The top edge of a foamed refrigerator door is only 0.6 mm sheet. We need a reinforcement directly under it that holds the hinge bushes and resists forcing of the lock.

Take the door's middle and the hinge line as datums. Two plastic bushes, 19.08 mm outside, press in at 284 mm left and right, on the hinge line. A 10 mm round magnet sits on the line, 200 mm to the left. The lock's tongue reaches 34 mm from its pivot, and is 16 mm wide and 3 mm thick. It pivots 25 mm above your top face, in the middle, and swings down from the right. Its thickness is centred 0.5 mm behind the line.

The space inside the door is 598.8 mm long, and reaches 20 mm ahead of the line and 15 mm behind it. The bush in use takes 95 N sideways. A 60 N pull on the locked door's handle puts 120 N on the tongue. Foam surrounds the part. 1,000 a year.

A single flat bar, 596 x 32 x 3 mm, reaches both bushes and the lock, and drops into the space with room to spare. It keeps all the holes in line, which two corner plates and a lock plate wouldn't.

The bush holes are 19 mm, so the bushes press in with 0.08 mm of squeeze, and at least 4.5 mm of steel remains round them. The magnet's hole is 10.1 mm.

The tongue's slot is 6 mm wide, with 1.5 mm on each side. It runs from 10 mm left to 30 mm right of the middle, because the swinging tip enters about 23 mm to the right. Behind the slot 10.5 mm of steel remains. Even with 120 N at the middle of the 40 mm slot, it sees 120 x 40 / 4 / 55 = 22 MPa.

S235 plate is laser-cut in one pass, with no folds, and zinc-plated. The foam then fixes it in place.

The model, in CadQuery:

```python
"""Top backing. Its top face is z = 0, and y = 0 lies 33 mm behind the hinge line."""

import cadquery as cq

PLATE = 3.0
WIDTH = 600
X_OUT = WIDTH / 2
Y_DOOR = -54
X_PIVOT = 284
Y_PIVOT = -33
BUSH_D = 19
X_REED = -200
TONGUE_L = 34
TONGUE_W = 16
TONGUE_T = 3
KEY_GRIP = 20
SIDES = (-1, 1)

Y_TONGUE = Y_DOOR + KEY_GRIP + TONGUE_T / 2
SLOT_X = (-TONGUE_W / 2 - 2, TONGUE_L - 4)

# Top bushes, switch magnet, and the slot that the lock's tongue swings into.
result = (
    cq.Workplane("XY")
    .moveTo(0, Y_PIVOT - 2)
    .rect(2 * (X_OUT - 2), 18 + 14)
    .pushPoints([(s * X_PIVOT, Y_PIVOT) for s in SIDES])
    .circle(BUSH_D / 2)
    .pushPoints([(X_REED, Y_PIVOT)])
    .circle(10.1 / 2)
    .pushPoints([(sum(SLOT_X) / 2, Y_TONGUE)])
    .rect(SLOT_X[1] - SLOT_X[0], 2 * 3)
    .extrude(-PLATE)
)
```
